Please design the turning half of a pepper grinder. Zero is the plane of its widest tooth tips.

At the finest setting, zero lies level with the fixed burr's lower face. The fixed burr's fine tooth tips are 21 mm across there and 16.4 mm at 4 mm height. They belong to 36 V grooves, wound 8° anticlockwise from rim to throat, seen from above, 0.3 mm deep at the rim and 0.8 mm at the throat. Coarse teeth continue up to its mouth at 11 mm, where their tips are 20.2 mm across.

Your burr can drop 2.4 mm from there. It then lands on a 9 mm wide bar, 3.0 mm below the fixed burr's lower face.

A 5 mm square shaft with 0.3 mm corners comes down through it. The shaft's end is riveted under a seat at 2.5 mm, into a head 7.6 mm across and 1.8 mm high. A spring, 9 mm outside and 7.4 mm inside, presses on top at 14 mm with 15 N.

Turning clockwise, seen from above, it must draw in 5 mm corns at every setting, with up to 2 N m. Food contact. Quantity: 20,000 a year.

Hard teeth on a tapered form suit metal injection moulding, in stainless 420 hardened to 52 HRC.

The cone matches the fixed burr's tips, 21 mm to 16.4 mm over 4 mm. Its 30 V grooves wind 8° the opposite way, so the edges cross like shears. They are 0.8 mm deep at the throat and 0.3 mm at the rim. A 0.6 mm land under the cone meets the bar after exactly 2.4 mm of drop.

Above the cone stands a crown, tapering from 14.6 to 12 mm, with five winding flutes, up to about 1.9 mm deep. They carry corns round and wedge them against the coarse teeth. The crown's top at 14 mm is still 0.6 mm above the fixed burr when the burr is fully down, so it always reaches the corns.

A recess below, 15 mm narrowing to 10 mm, keeps the rivet head 1.3 mm clear of the bar and thins the section for sintering. The square bore is 5.1 mm at the seat.

The model, in FreeCAD:

```python
"""Inner burr."""

import FreeCAD as App
import Part
from FreeCAD import Vector
from math import cos, radians, sin, tan

SLIDE = 0.05
DRAFT = 0.6
SQUARE = 5
CORNER = 0.3
SQUARE_HOLE = SQUARE + 2 * SLIDE
CONE_ANGLE, CONE_R, CONE_H, LAND = 30, 10.5, 4, 0.6  # the grinding cones
INNER_TEETH = 30
SKEW, SKEW_STEPS = 8, 4  # the teeth wind so far from rim to throat, opposite ways on the two burrs, and cross like shears
TOOTH_IN, TOOTH_OUT = 0.8, 0.3  # depth at the throat and at the rim
CROWN_FOOT_R, CROWN_TOP_R, CROWN_TOP = 7.3, 6, 14  # stands above the outer burr at every setting
FLUTES, FLUTE_DEPTH, RAMP_ANGLE = 5, 2, 60
FLUTE_PATH = [(-1, 12.5, 5), (2, 8.6, -10), (5, 6.2, -25), (8, 5.2, -40), (11, 4.5, -52), (CROWN_TOP, 4.2, -56)]  # height, root, turn
RECESS_R, RECESS_FLOOR_R, RECESS_H = 7.5, 5, 2.5
THROAT_R = CONE_R - CONE_H * tan(radians(CONE_ANGLE))
Z_AXIS = Vector(0, 0, 1)


def polar(radius, angle, z):
    return Vector(radius * cos(radians(angle)), radius * sin(radians(angle)), z)


def teeth(z, tip, root, count, turn):  # V teeth whose steep flanks meet when the burr turns clockwise, seen from above
    step = 360 / count
    gullet = step / 3 if root > tip else 2 * step / 3
    points = [polar(r, turn + i * step + a, z) for i in range(count) for r, a in ((tip, 0), (root, gullet))]
    return Part.Wire([Part.LineSegment(a, b).toShape() for a, b in zip(points, points[1:] + points[:1])])


def flutes(z, root, turn):  # ramps that wedge the corns against the outer burr
    step, tip = 360 / FLUTES, root + FLUTE_DEPTH
    edges = []
    for i in range(FLUTES):
        start = turn + i * step
        foot, top = polar(root, start, z), polar(tip, start + RAMP_ANGLE, z)
        middle = polar((root + tip) / 2, start + RAMP_ANGLE / 2, z)
        edges.append(Part.Arc(foot, middle, top).toShape())
        edges.append(Part.LineSegment(top, polar(root, start + step, z)).toShape())
    return Part.Wire(edges)


def fine_cone(count, side):  # side -1: the inner burr's toothed cone; side 1: the room inside the outer burr's fine teeth
    sections = []
    for share in (i / SKEW_STEPS for i in range(SKEW_STEPS + 1)):
        tip, depth = CONE_R + share * (THROAT_R - CONE_R), TOOTH_OUT + share * (TOOTH_IN - TOOTH_OUT)
        sections.append(teeth(share * CONE_H, tip, tip + side * depth, count, side * share * SKEW))
    return Part.makeLoft(sections, True, False, False, 8)


def tapered_square_hole():
    flat = SQUARE_HOLE / 2 - CORNER  # half the straight part of a side
    spread = CROWN_TOP * tan(radians(DRAFT / 2))
    low, high = SQUARE_HOLE / 2, SQUARE_HOLE / 2 + spread
    bottom, top = RECESS_H, RECESS_H + CROWN_TOP
    profile = Part.makePolygon([
        Vector(-flat, -low, bottom),
        Vector(-flat, low, bottom),
        Vector(-flat, high, top),
        Vector(-flat, -high, top),
        Vector(-flat, -low, bottom),
    ])
    slab = Part.Face(profile).extrude(Vector(2 * flat, 0, 0))
    corner = Part.makeCone(CORNER, CORNER + spread, CROWN_TOP, Vector(flat, flat, bottom), Z_AXIS, 90)
    corners = [corner.rotated(Vector(), Z_AXIS, 90 * i) for i in range(4)]
    return slab.multiFuse([slab.rotated(Vector(), Z_AXIS, 90)] + corners)


cone = fine_cone(INNER_TEETH, -1)
rim = min(cone.Faces, key=lambda face: face.CenterOfMass.z)
land = rim.extrude(Vector(0, 0, -LAND))
crown = Part.makeCone(CROWN_FOOT_R, CROWN_TOP_R, CROWN_TOP - CONE_H, Vector(0, 0, CONE_H))
crown = crown.rotated(Vector(), Z_AXIS, 57)  # the seam falls in a flute and leaves the lands whole
fluting = Part.makeLoft([flutes(*level) for level in FLUTE_PATH], True, False, False, 8)
# recess for the shaft's head
recess = Part.makeCone(RECESS_R, RECESS_FLOOR_R, LAND + RECESS_H, Vector(0, 0, -LAND))
square_hole = tapered_square_hole()

result = cone.fuse(land).fuse(crown).common(fluting).cut(recess).cut(square_hole)
Part.show(result)
```
